Design the bearing block for a swinging finger that pushes totes. It sits on the back of a 3 mm plate; the finger stands upright behind the plate or swings 90° through it to work.

- The pivot runs parallel to the plate, 8.5 mm off its back.
- Finger: 10 mm thick, hub 14 mm across, tip 79 mm from the pivot.
- The plate has a 12 mm wide slot for the finger, which ends 8 mm below the pivot.
- Two flanged bushes carry the pivot shaft: 8 mm outside, 5 mm long under a 1 mm flange. Their flanges lie 23 mm apart, facing outward.
- Load: 70 N along the pivot, at worst at the finger's tip.
- A switch with an M5 x 0.5 thread looks along the pivot's direction at the upright finger, 19 mm above the pivot.
- Other parts pass 17 mm off the plate's back.
- The plate's front must stay smooth, as totes slide along it.
- 2,000 a year.

The push at the tip makes a moment of 70 N × 79 mm = 5.5 N m on the pivot. With the bushes' middles 18 mm apart, each takes 307 N, or about 10 MPa on 6 x 5 mm. Both seats must therefore lie in one stiff piece and in line.

I mill a fork from aluminium 6061-T6, 23 mm wide, 43 mm high and 15 mm deep, which leaves 2 mm to the parts that pass. The slot is 11 mm wide, so the finger has 0.5 mm a side between two 6 mm cheeks. Its floor lies 9 mm below the pivot, clear of the 7 mm hub radius.

The 8 mm bush seats are reamed as one bore through both cheeks, with a lead-in at each end.

The cheeks run on to 25 mm above the pivot, where the M5 x 0.5 thread holds the switch. Two blind M3 threads, 8 mm deep, lie below the slot. Countersunk screws reach them from the plate's front, which stays smooth.

CAD program (CadQuery, mm):

```python
"""Finger block. Carries the finger's pull in two bushes.

x = 0 is the finger's middle and y = 0 the plate's front; the pivot lies at y = 11.5, z = 165.
"""

import cadquery as cq

WEB = 3
FINGER_U = 11.5
FINGER_Z = 165
FINGER_T = 10
BUSH = (6, 8, 6, 12, 1)
BLOCK_HALF, BLOCK_T, BLOCK_Z, BLOCK_FLOOR, BLOCK_SCREWS = 11.5, 15, (147, 190), 157, [(-6, 152), (6, 152)]
BLOCK_GAP = FINGER_T / 2 + 0.5
FINGER_SENSOR_Z = 184
PITCH = {2: 0.4, 3: 0.5, 4: 0.7, 5: 0.8, 6: 1, 8: 1.25, 10: 1.5}


def tapped(d, depth):
    """A blind tapped hole along Y, drilled three pitches past its thread.

    Threads stand at their major diameter.
    """
    pitch = PITCH[d]
    core = (d - pitch) / 2
    end = depth + 3 * pitch
    return (
        cq.Workplane("XY")
        .polyline([(0, 0), (d / 2, 0), (d / 2, depth), (core, depth), (core, end), (0, end + 0.6 * core)])
        .close()
        .revolve(360, (0, 0, 0), (0, 1, 0))
    )


low, high = BLOCK_Z
gap = (
    cq.Workplane("XY", origin=(0, WEB, BLOCK_FLOOR - 1))
    .box(2 * BLOCK_GAP, BLOCK_T, high - BLOCK_FLOOR + 1, centered=(True, False, False))
    .edges("|Y and <Z")
    .fillet(3)
)
part = (
    cq.Workplane("XY", origin=(0, WEB, low))
    .box(2 * BLOCK_HALF, BLOCK_T, high - low, centered=(True, False, False))
    .cut(gap)
)

# one bore, with a lead-in at each end
part = (
    part.faces("<X")
    .workplane(origin=(-BLOCK_HALF, FINGER_U, FINGER_Z))
    .hole(BUSH[1])
    .faces("<X or >X")
    .edges("%CIRCLE")
    .chamfer(0.4)
)

# the switch has M5 x 0.5
part = part.faces("<X").workplane(origin=(-BLOCK_HALF, FINGER_U, FINGER_SENSOR_Z)).hole(5)

for x, z in BLOCK_SCREWS:
    part = part.cut(tapped(3, 8).translate((x, WEB, z)))

result = part
```
